A disk drive finds its outermost track when a flag on the head carriage enters a slotted light sensor. This bracket holds the sensor's small circuit board and lets a fitter set it.

Datum: the fixing screw's centre, on the drive's floor; x is the carriage's direction.

- Floor: M2.5 thread at the datum; the screw has a 6 mm washer and is driven from above.
- Board: upright, its back at y 6.3, from x -13.5 to 1.7, z 1.3 to 9.7. One M2 screw at x -10.3, z 5.5, from the board's side.
- Three leads leave the board's back at x 0.1.
- Setting range along x: at least three tracks of 0.1875 mm each way.
- Load: only a tug on the leads, but the setting must hold.
- 300,000 a year.

With next to no load, this is a question of access and setting. I bend an L from 1 mm mild steel, stamped and zinc plated. The base lies on the floor and the upright wall ends at y 6.3, where the board's back rests on it.

The screw passes through a slot in the base, 2.7 mm wide, which gives 0.8 mm each way: about four tracks. One screw from above both sets and locks it.

The board's M2 screw would find only two and a half turns in 1 mm of sheet, so the hole has a drawn collar that makes the thread 1.8 mm long. The collar stands on the side away from the board.

The wall runs only from x -13.5 to -2.5. The board sticks out past it, which leaves the leads at x 0.1 free. The base has a relief beside the wall's bend, and a second, low flange 4 mm high stands along its other edge.

The model, in CadQuery:

```python
"""Sensor bracket."""

from math import sqrt
import cadquery as cq

CLEAR = {2: 2.2, 2.5: 2.7}  # clearance holes for M2 and M2.5
FLOOR = 12.4
COLLAR_H = {2: 0.8, 2.5: 1}  # drawn collars, as high as the metal gives, lengthen the threads in sheet
BRACKET_T = 1
BRACKET_R = 0.5
FLAG_Z = (17.2, 18.6)
SENSOR_SCREW = (-22, -28.3)
SENSOR_WALL_Y = -22
SENSOR_X = (-35.5, -24.5)
BEAM_Z = sum(FLAG_Z) / 2
SENSOR_BOARD_SCREW_X = -32.3
SENSOR_HALF = 4.2


def plate(corners, t):
    """A plate from a polygon; a third number rounds that corner."""
    body = cq.Workplane("XY").polyline([c[:2] for c in corners]).close().extrude(t)
    for x, y, radius in (c for c in corners if len(c) == 3):
        body = body.edges("|Z").edges(cq.selectors.NearestToPointSelector((x, y, t / 2))).fillet(radius)
    return body


def tab(body, xs, y, way, tip, radius, t, r):
    """Bends a tab up from the edge of the plate at y, to a tip with rounded corners; way points into the plate."""
    width, size = xs[1] - xs[0], t + r
    root = y + way * size
    k = sqrt(0.5)
    square = cq.Workplane("XY").box(width, size, size, centered=False).translate((xs[0], min(y, root), 0))
    flange = (
        cq.Workplane("YZ", origin=(xs[0], 0, 0))
        .moveTo(root, 0)
        .threePointArc((root - way * size * k, size - size * k), (y, size))
        .lineTo(y, tip)
        .lineTo(y + way * t, tip)
        .lineTo(y + way * t, size)
        .threePointArc((root - way * r * k, size - r * k), (root, t))
        .close()
        .extrude(width)
        .edges("|Y and >Z")
        .fillet(radius)
    )
    return body.cut(square).union(flange)


x0, x1 = (x - SENSOR_SCREW[0] for x in SENSOR_X)
wall, near, screw = SENSOR_WALL_Y - SENSOR_SCREW[1], -5.5, (SENSOR_BOARD_SCREW_X - SENSOR_SCREW[0], BEAM_Z - FLOOR)

bracket = plate(
    [(x0, near + 2, 1), (x0 + 4, near + 2, 0.5), (x0 + 4, near), (x1, near), (x1, near + 2, 0.5), (4.2, near + 2, 1), (4.2, wall + 7.5, 1),
     (x1 + 1.4, wall + 7.5, 1), (x1 + 1.4, wall - 2, 0.5), (x1, wall - 2, 0.5), (x1, wall), (x0, wall)],
    BRACKET_T,
)
# the sensor is set along this slot
bracket = bracket.cut(cq.Workplane("XY").slot2D(1.6 + CLEAR[2.5], CLEAR[2.5]).extrude(BRACKET_T))

bracket = tab(bracket, (x0, x1), wall, -1, screw[1] + SENSOR_HALF, 0.6, BRACKET_T, BRACKET_R)
collar = cq.Workplane("XZ", origin=(screw[0], wall - BRACKET_T, screw[1])).circle((2 + BRACKET_T) / 2).extrude(COLLAR_H[2])
thread = cq.Workplane("XZ", origin=(screw[0], wall, screw[1])).circle(2 / 2).extrude(BRACKET_T + COLLAR_H[2])  # M2
bracket = bracket.union(collar).cut(thread)

bracket = tab(bracket, (x0 + 4, x1), near, 1, 4, 0.6, BRACKET_T, BRACKET_R)

result = bracket
```
